- Lets a fitter tension a toothed belt in a robot's forearm by pushing the motor's plate along, and holds it there until the plate is locked.
- Datum: the middle of a flat seat, with two M4 threads, 11 mm deep, 10 mm to each side across the belt's direction.
- The plate's edge is 13 mm from the middle. It lies between 8 and 14.3 mm above the seat.
- Travel: 3 mm. Push: up to 400 N.
- The belt runs over the part, 28 mm above the seat.
- Only a hex key and a small spanner are at hand.
- One per robot, 800 a year.

A screw that pushes on the plate's edge gives fine travel with a hex key. The part only has to hold that screw at the right height: a block of 10 × 32 × 16 mm, milled from 6061-T6 bar.

The M4 cross thread lies 11 mm above the seat, on the middle of the plate's edge. It runs through the full 10 mm. An M4x25 with a lock nut reaches the plate across the 8 mm gap.

Two M4 screws hold the block, 10 mm to each side of the cross thread, so the holes never meet. The push tries to tip the block over its edge: 400 × 11 / 5 = 880 N, shared by two screws that are each tightened to several kilonewtons.

With the screw heads on top the block stands 20 mm high, 8 mm under the belt.

The model, in CadQuery:

```python
"""Belt adjuster."""

import cadquery as cq

CLEAR = {3: 3.4, 4: 4.5, 5: 5.5, 6: 6.6, 8: 9, 10: 11, 12: 13.5, 14: 15.5}
ADJUSTER, ADJUSTER_SCREWS, ADJUSTER_AXIS = (10, 32, 16), [(0, -10), (0, 10)], 11

result = (
    cq.Workplane("XY")
    .box(*ADJUSTER, centered=(True, True, False))
    .edges("|Z")
    .fillet(2)
    # screws
    .faces(">Z")
    .workplane(origin=(0, 0, ADJUSTER[2]))
    .pushPoints(ADJUSTER_SCREWS)
    .hole(CLEAR[4])
    # tension screw
    .faces(">X")
    .workplane(origin=(ADJUSTER[0] / 2, 0, ADJUSTER_AXIS))
    .hole(4)
)
```
